A small servo motor's rotor has to be balanced by drilling, but neither its magnets nor its shaft may be drilled. A sacrificial ring at each end of the magnets gives the balancing machine something to cut.

- Rotor: about 113 g; grade G2.5 at 3,000 rpm leaves 0.45 g mm in each plane. One 2 mm hole should remove less than that, yet enough to keep the holes few.
- Shaft beside the magnets: 10.5 mm in diameter, for at least 2.5 mm from their end face.
- Magnets: 14.4 mm bore, 18.7 mm outside. The ring lies against their end and must not short-circuit their field.
- A band, 18.7 mm inside, is wound over magnets and rings together.
- Speed up to 4,500 rpm, temperature about 105 °C.
- Needed: 40,000 a year, two to a motor.

The metal must be non-magnetic, or it would bridge the magnets' ends, and dense, so that a small hole counts. Brass C260 is both. Aluminium would lose only a third as much mass from each hole.

The ring is 2 mm thick. A full 2 mm hole through it would remove 6.3 mm³, or 0.054 g. At a radius of 7.3 mm that would make 0.39 g mm, just inside the 0.45 g mm allowed. But the drill must stop at the magnets, and its point (118°) is 0.6 mm long. With the tip at their face a hole removes 5.0 mm³, or 0.043 g, which makes 0.31 g mm. That is the most one drilled hole can take; a shallower hole gives a finer step.

The bore is 10.6 mm, an easy fit on the shaft with room for adhesive. The outside is 18.66 mm, so the ring supports the band without standing proud of the magnets. That leaves a web 4 mm wide, with 1 mm of brass on each side of a hole drilled along its middle.

It is a plain flat ring with no features to orient, so it is pierced and blanked from strip, then tumbled to take off the burrs.

CAD program (CadQuery, mm):

```python
"""Balance ring. The balancing machine drills into its face: a 2 mm hole on a 14.6 mm circle, with the drill's tip stopped at the magnets, takes off up to 0.31 g mm, and G2.5 allows 0.45 in each plane."""

import cadquery as cq

GLUE_PLAY = 0.04
COLLAR_D = 10.5
MAGNET_D = 18.7
BALANCE_T, BALANCE_BORE = 2, COLLAR_D + 0.1

result = (
    cq.Workplane("XY")
    .circle((MAGNET_D - GLUE_PLAY) / 2)
    .circle(BALANCE_BORE / 2)
    .extrude(BALANCE_T)
)
```
